In a winch servo, this compound gear turns over a fixed hood that covers the motor's pinion. Heights are from the top of the hood's boss.

- Hood: 6.6 mm across up to -3.0; its boss is 4.2 across, up to 0. Both are cut back to 8 mm from the input's axis, clear of the wheel below. A 1.5 mm steel pin rises from the boss. The cover stops the gear at 6.6.
- Input: 10-tooth pinion, module 0.35, shift +0.25, at 9.45 centres and heights -5.2 to -2.6. Reduction 4.4:1, 9.3 N at stall.
- Output: 33-tooth wheel, module 0.45, shift -0.25, on that same axis, at heights 3.2 to 6.3. Reduction 11:3, 28 N. It is 15.6 across and overhangs this gear.
- A 15.5 wheel on that axis passes below, its top at -5.2. A 7.4 pinion there starts at -2.5.
- Pressure angle 25°; greased; 527 rpm; damp air.
- 50,000 a year.

The input lies beside the hood and the output above it, so the gear is a bell. A 44-tooth wheel forms its rim and a 9-tooth pinion stands on its crown. It is moulded in acetal as one piece, with teeth and bore in the same mould half to keep them true to each other.

The bell is 9.2 mm outside with a 1 mm wall, and clears the hood by 0.3 mm. The wheel runs from -4.7 to -3.0, with 0.5 mm to the neighbours above and below. The crown ends at 2.7, 0.5 mm under the wheel it drives.

The input pushes well below the pin's free length, so the bore must resist tilting. A hub reaching down inside the bell makes it 6.4 mm long, of which the lead-in takes 0.3 mm. With 0.05 mm of play the rim can tip by 0.05 / 6.1 x 8 = 0.07 mm, well inside those gaps. The gate is sunk 0.3 mm in the wheel's underside.

The part in CadQuery (millimetres):

```python
"""Second gear.

It is drawn from its wheel's underside: z = 0 here is -4.7 in the brief, and up is the same.
DECK, HOOD_TOP, FIRST_Z, SECOND_Z, THIRD_Z and THIRD_WHEEL_Z are heights from the servo's base.
"""

from math import acos, cos, pi, radians, sin, tan
import cadquery as cq

ROOT_R = 0.3
LEAD_IN = 0.3
DECK = 23.4
PAD_H = 0.6
HOOD_TOP = 30.2
STAGES = [(10, 50, 0.3, 0.2, 1.2, 0.85, 1.2), (10, 44, 0.35, 0.25, 1.25, 0.85, 1.7), (9, 33, 0.45, 0.25, 1.2, 0.85, 3.1), (10, 27, 0.6, 0.2, 1.15, 0.8, 5)]
PRESSURE_ANGLE, BACKLASH = 25, 0.07  # the backlash comes off the wheels
TIP_CLEARANCE, ROOT_ROUND = 0.2, 0.3  # in modules
FACES = [face for *_, face in STAGES]
GEAR_BORE_D = 1.55
THRUST_D = 3
END_PLAY = 0.1
WHEEL_GAP, OUTPUT_GAP = 0.5, 0.7  # between wheels that pass over each other; 0.2 and 0.3 are left when all end play is used
FIRST_RECESS = (3.8, 0.3)
BELL_D, BELL_WALL, SECOND_HUB_H = 9.2, 1, 0.2
GATE_POCKET_D, GATE_POCKET_H = 1.8, 0.3  # sinks the gate, which passes close over the wheel below
SECOND_GATE_X = 5.2
FIRST_Z = DECK + PAD_H + END_PLAY - FIRST_RECESS[1]
SECOND_Z = FIRST_Z + FACES[0] + WHEEL_GAP
THIRD_Z = SECOND_Z + FACES[1] + WHEEL_GAP
THIRD_WHEEL_Z = THIRD_Z + FACES[3] + OUTPUT_GAP
SECOND_H = THIRD_WHEEL_Z + FACES[2] + SECOND_HUB_H - SECOND_Z
SECOND_HUB_Z = HOOD_TOP + END_PLAY - SECOND_Z
BELL_H = THIRD_WHEEL_Z - WHEEL_GAP - SECOND_Z


def lean(height, angle):
    """How far a drafted wall moves in over this height."""
    return height * tan(radians(angle))


def disc(z, diameter, height, taper=0):
    return cq.Workplane("XY", origin=(0, 0, z)).circle(diameter / 2).extrude(height, taper=taper)


def polar(radius, angle):
    return radius * cos(angle), radius * sin(angle)


def tip_diameter(count, module, addendum):
    return module * (count + 2 * addendum)


def teeth(z, height, count, module, shift, addendum, mate_addendum, thinning, first_gap):
    """An involute spur gear with round roots, the middle of one tooth gap at first_gap degrees."""
    pressure = radians(PRESSURE_ANGLE)
    base_r = module * count / 2 * cos(pressure)
    tip_r = tip_diameter(count, module, addendum) / 2
    root_r = module * (count / 2 - mate_addendum - TIP_CLEARANCE)

    def half_gap(radius):
        roll = acos(min(1, base_r / radius))
        return (pi / 2 - 2 * shift * tan(pressure) + thinning / module) / count + tan(roll) - roll - tan(pressure) + pressure

    start, end = root_r + ROOT_ROUND * module, tip_r + 0.05 * module
    radii = [start + (end - start) * k / 6 for k in range(7)]
    left, right = ([polar(r, side * half_gap(r)) for r in radii] for side in (1, -1))
    gap = (
        cq.Workplane("XY")
        .spline(left)
        .threePointArc((end, 0), right[-1])
        .spline(right[-2::-1], includeCurrent=True)
        .threePointArc((root_r, 0), left[0])
        .close()
        .extrude(height)
        .val()
    )
    gaps = cq.Workplane("XY").polarArray(0, first_gap, 360, count).eachpoint(lambda place: gap.moved(place))
    return disc(0, 2 * tip_r, height).cut(gaps).translate((0, 0, z))


def pinion_teeth(stage, z, height, toward=180):
    """A tooth points at the wheel, which lies toward this angle."""
    count, _, module, shift, addendum, mate_addendum, _ = STAGES[stage]
    return teeth(z, height, count, module, shift, addendum, mate_addendum, 0, toward + 180 / count)


def wheel_teeth(stage, z, toward=0):
    """A gap faces the pinion, which lies toward this angle."""
    _, count, module, shift, mate_addendum, addendum, face = STAGES[stage]
    return teeth(z, face, count, module, -shift, addendum, mate_addendum, BACKLASH, toward)


def gear_bore(bottom, top):
    """A gear's bore, with a lead-in for the pin at its lower end."""
    radius = GEAR_BORE_D / 2
    mouth = radius + lean(LEAD_IN, 30)
    return (
        cq.Workplane("XZ")
        .polyline([(0, bottom), (mouth, bottom), (radius, bottom + LEAD_IN), (radius, top), (0, top)])
        .close()
        .revolve(360, (0, 0), (0, 1))
    )


def edges_at(z):
    """Selects the bell's edges at this height."""
    reach = BELL_D / 2 + 0.1
    return cq.selectors.BoxSelector((-reach, -reach, z - 0.05), (reach, reach, z + 0.05), boundingbox=True)


ceiling = BELL_H - BELL_WALL
gate_pocket = disc(0, GATE_POCKET_D, GATE_POCKET_H, taper=15).translate((SECOND_GATE_X, 0, 0))

result = (
    wheel_teeth(1, 0, toward=180)
    .cut(gate_pocket)
    # The bell covers the hood of the deck
    .union(disc(FACES[1], BELL_D, BELL_H - FACES[1], taper=1))
    .edges(edges_at(FACES[1]))
    .fillet(ROOT_R)
    .edges(edges_at(BELL_H))
    .fillet(BELL_WALL + ROOT_R)
    .cut(disc(0, BELL_D - 2 * BELL_WALL, ceiling, taper=1))
    .union(disc(SECOND_HUB_Z, THRUST_D, SECOND_H - SECOND_HUB_Z))
    .edges(edges_at(ceiling))
    .fillet(ROOT_R)
    .union(pinion_teeth(2, BELL_H, SECOND_H - SECOND_HUB_H - BELL_H))
    .cut(gear_bore(SECOND_HUB_Z, SECOND_H))
)
```
